We need a part that keeps the front ball bearing of a servo motor from moving backwards out of its seat. The bearing is 30 x 62 x 16 mm and its outer ring stands 0.1 mm proud of the aluminium neck round it. Only that outer ring may be touched: the seal and inner ring, inside 54 mm, must run free.

The neck has four M3 threads on a 73 mm circle, at 45 degrees to the vertical. Within 88 mm diameter, enamelled coils start 5 mm behind the bearing; further out the winding comes as near as 3 mm. Nothing may come closer to the coils than 1.5 mm. The shaft can be pushed backwards with 300 N while a gear is fitted. The inside of the motor is dry and reaches about 105 °C. Quantity: 3,000 a year.

A flat ring does this job: it bridges from the screws to the bearing's outer ring. I make it 86 mm outside, 55 mm inside and 3 mm thick. It overlaps the bearing by 3.5 mm all round and leaves the seal free.

It is laser-cut from S235 sheet, drilled and zinc plated. The four 3.4 mm holes are countersunk to 6.8 mm, so the heads lie flush and the full 2 mm to the coils remains.

With 300 N on the bearing, each screw's share acts on a lever of about 7 mm. Taking a 15 mm wide strip at each screw, less the 6.8 mm countersink, the stress from this push stays below 45 MPa. Tightening counts for more: it bends the ring between the bearing and the ring's outer edge, each about 6.5 mm from the screw. At 0.4 N·m a screw pulls with about 670 N, which puts some 180 MPa into the same strip. With the push added that is about 220 MPa, and S235 yields at 235 MPa. So the screws get 0.4 N·m and no more; 1 N·m, usual for M3, could bend the ring for good. Because the bearing stands 0.1 mm proud, the flat ring clamps it without a machined step. That is so at the full width of 16 mm. The normal tolerance lets a bearing be up to 0.12 mm narrower, and the narrowest would be held with 0.02 mm of play, not clamped. So gauge the step before the ring goes on, and exchange a bearing that stands less than 0.02 mm proud.

The model, in OpenSCAD:

```openscad
// Bearing retainer.

$fn = 192;

RELIEF_D = 55;
RETAINER_D = 86;
RETAINER_T = 3;
RETAINER_PCD = 73;

HOLE_R = 1.7;
SINK_R = 3.4;
SINK_DEPTH = SINK_R - HOLE_R;  // 90 degree countersink

eps = 0.01;

module bolt_circle(d, count, start = 0) {
    for (k = [0 : count - 1])
        rotate(start + 360 * k / count)
            translate([d / 2, 0, 0])
                children();
}

module annulus(outer, inner) {
    difference() {
        circle(d = outer);
        circle(d = inner);
    }
}

// Countersunk through hole, with its mouth at z = 0
module countersunk_hole(depth) {
    rotate_extrude()
        polygon([
            [0, -depth - eps],
            [HOLE_R, -depth - eps],
            [HOLE_R, -SINK_DEPTH],
            [SINK_R + eps, eps],
            [0, eps]
        ]);
}

difference() {
    linear_extrude(RETAINER_T)
        annulus(RETAINER_D, RELIEF_D);
    translate([0, 0, RETAINER_T])
        bolt_circle(RETAINER_PCD, 4, 45)
            countersunk_hole(RETAINER_T);
}
```
